Rear wheel hub for a push-along toy. Positions are from the tyre's mid-plane, outward positive.

- Tyre: soft TPE, 8.4 wide. Its free bore is about 16.6, with a shallow groove 17.0 across in the middle 4 mm. It must stay on when a child pulls at it.
- Axle: a knurled steel end of 1.8 diameter, from a shoulder at -4.9 to its tip at +2.4. The hub is pressed on and the axle mustn't show outside.
- Load: 10 N on the wheel, and up to 39 N mm of drive torque.
- The outside is in full view and should look like a real wheel.
- Two per toy, 400,000 a year, at the lowest cost.

The tyre has to be stretched on and held, so the rim is 17 across with a low bead rising to 17.4 in the middle. That is 0.4 over the tyre's bore throughout, and the bead sits in the tyre's groove.

This alone doesn't hold the tyre against a child. To pass over the bead it stretches by only about 4%. With some 34 mm² of soft TPE at about 3 N/mm², that is a tension of 4 N, which presses on the whole rim with 2π × 4 = 25 N. Even at a friction of 1 the tyre comes off at roughly 25 N, where the pull test of EN 71-1 takes 90 N. So the tyre is also cemented to the rim all round, with primer in its bore and cyanoacrylate on the rim, at least over the 4 mm of the bead: 90 N on those 219 mm² is 0.4 N/mm², where such a joint on primed TPE commonly holds 1 N/mm² or more. The tyre is pushed on from the outer side while the cement is wet, so that what it wipes off the bead ends on the hidden side. This costs one more step on each wheel, but leaves the hub's shape as it is.

The hub is one ABS moulding. A solid disc this thick would sink, so the inside is hollow up to the mid-plane, leaving a web of 1.2 and a rim of 1.0 to 1.7. Five slots through the web and a raised centre give the look of a wheel.

The boss runs inward to the axle's shoulder, 1 beyond the rim. That gives a bore 7.3 deep and 1.78 across. At a radius of 0.9, the 39 N mm is a 43 N pull on the surface, so the grip needs the axle's knurl and this length. The hole is blind, with 1.5 of plastic over the axle's tip.

CAD program (FreeCAD, mm):

```python
"""Hub."""

import math
import FreeCAD as App
import Part
from FreeCAD import Vector

LEAD = 0.3


def turned(profile):
    """Revolves a profile of (radius, level) about the z axis; a third number rounds the corner."""
    corners = [Vector(p[0], 0, p[1]) for p in profile]
    bends = []
    for i, p in enumerate(profile):
        corner = corners[i]
        if len(p) > 2:
            back = (corners[i - 1] - corner).normalize()
            ahead = (corners[(i + 1) % len(corners)] - corner).normalize()
            half = back.getAngle(ahead) / 2
            inward = (back + ahead).normalize()
            start = corner + back * (p[2] / math.tan(half))
            middle = corner + inward * (p[2] / math.sin(half) - p[2])
            end = corner + ahead * (p[2] / math.tan(half))
            bends.append((start, middle, end))
        else:
            bends.append((corner,))
    edges = []
    for i, bend in enumerate(bends):
        edges.append(Part.LineSegment(bends[i - 1][-1], bend[0]).toShape())
        if len(bend) > 1:
            edges.append(Part.Arc(*bend).toShape())
    face = Part.Face(Part.Wire(edges))
    return face.revolve(Vector(0, 0, 0), Vector(0, 0, 1), 360)


def bore(d, mouth, end):
    """A hole for a pin or peg, with a lead-in at its mouth."""
    inward = math.copysign(LEAD, end - mouth)
    return turned([(0, mouth), (d / 2 + LEAD, mouth), (d / 2, mouth + inward), (d / 2, end), (0, end)])


AXLE_L = 46
AXLE_END_D = 1.8
TYRE_W = 8.4
WHEEL_X = 20.6
HUB_D = 17
HUB_W = TYRE_W - 0.6
RIM = [(HUB_D / 2 - 0.04, HUB_W / 2), (HUB_D / 2, 2.1), (HUB_D / 2 + 0.16, 2), (HUB_D / 2 + 0.2, 0)]  # the bead seats the tyre, and cement holds it
RIM += [(r, -z) for r, z in reversed(RIM[:-1])]

r, w = HUB_D / 2, HUB_W / 2
hub = turned([(0, w), (3.3, w - 0.2, 2.2), (3.4, 1.4), (3.9, 1.4), (4, 2.4), (4.8, 2.4), (5, 1.2), (7, 1.2), (7.5, w),
              *RIM, (r - 1.1, -w), (r - 1.3, 0), (2.2, 0), (2.1, -w - 1), (0, -w - 1)])
window = Part.makeBox(1.3, 3.6, 1.4, Vector(6 - 1.3 / 2, -3.6 / 2, 0.6 - 1.4 / 2))
for i in range(5):
    hub = hub.cut(window.rotated(Vector(0, 0, 0), Vector(0, 0, 1), 20 + i * 72))
hub = hub.cut(bore(AXLE_END_D - 0.02, -w - 1, AXLE_L / 2 - WHEEL_X))

result = hub
Part.show(result)
```
